In a steering gear, a hardened and ground rack of 28 mm diameter slides over its pinion, and this part presses on the rack's back to keep the teeth in mesh. It moves in a pocket of the housing, 32 mm long along the rack and 24 wide with round ends, that is closed by a cap 33 mm above the rack's axis. A coil spring goes between part and cap: 15 mm across, 16.5 mm long when free, 37 N/mm. The rack travels 76 mm each way at 70 mm/s. At its peak force of 6 kN the teeth, with a 20 degree flank, push it away from the pinion by 2.2 kN. The gear is greased for life, and 120 are needed a year.

The spring can't hold 2.2 kN, and it needn't. It only takes up play, and at the peak the part must come to rest on the cap before the teeth part. So I stop its back at 32.7 mm, 0.3 mm under the cap. The spring sits in a pocket 16 mm wide and 14 deep, is compressed by 2.2 mm and presses with about 80 N.

The saddle is cut to 28.04 mm, so it bears on a wide strip of the rack: roughly 560 mm², or 3.9 MPa at the peak. Phosphor bronze slides well on a hardened rack at that pressure. Below the spring 4.7 mm of metal remain.

The outline is the housing's pocket less 0.1 mm. Its long shape keeps the saddle in line with the rack. At this number it is milled from bar: outline and spring pocket first, then back and saddle.

The part in build123d (millimetres):

```python
"""Rack yoke."""

from collections import namedtuple
from build123d import *

PITCH = {3: 0.5, 4: 0.7, 5: 0.8, 6: 1, 8: 1.25, 10: 1.5, 12: 1.75}
CORE = {3: 2.5, 4: 3.3, 5: 4.2, 6: 5, 8: 6.8, 10: 8.5, 12: 10.2}  # tap drills
TAPER = 1 / 10  # of a ball stud, on its diameter
NZ = (0, 0, -1)
Drilled = namedtuple("Drilled", "at along d depth kind", defaults=["plain"])
RACK_D = 28
YOKE_W, YOKE_L, YOKE_PLAY, YOKE_LOW, YOKE_HIGH = 24, 32, 0.1, 10, 32.7
YOKE_POCKET = 16
YOKE_POCKET_L = 14


def drill(holes):
    """Cuts a list of holes into the piece that is being built. Threads are plain, at their major diameter."""
    tools = []
    for hole in holes:
        mouth = Plane(hole.at, z_dir=hole.along)
        if hole.kind == "taper":
            tools.append(Solid.make_cone(hole.d / 2, (hole.d - TAPER * hole.depth) / 2, hole.depth, mouth))
        else:
            tools.append(Solid.make_cylinder(hole.d / 2, hole.depth, mouth))
        if hole.kind == "tapped":
            tools.append(Solid.make_cylinder(CORE[hole.d] / 2, 3 * PITCH[hole.d], mouth.offset(hole.depth)))
        if hole.kind == "sunk":
            tools.append(Solid.make_cone(hole.d, hole.d / 2, hole.d / 2, mouth))
    add(tools, mode=Mode.SUBTRACT)


def yoke_plan(play=0):
    with BuildSketch(mode=Mode.PRIVATE) as plan:
        SlotOverall(YOKE_L - play, YOKE_W - play, rotation=90)
    return plan.face()


YOKE_HOLES = [Drilled((0, 0, YOKE_HIGH), NZ, YOKE_POCKET, YOKE_POCKET_L)]
SADDLE_D = RACK_D + 0.04

with BuildPart() as yoke:
    extrude(Pos(0, 0, YOKE_LOW) * yoke_plan(YOKE_PLAY), amount=YOKE_HIGH - YOKE_LOW)
    Cylinder(SADDLE_D / 2, 2 * YOKE_L, rotation=(90, 0, 0), mode=Mode.SUBTRACT)
    drill(YOKE_HOLES)

result = yoke.part
```
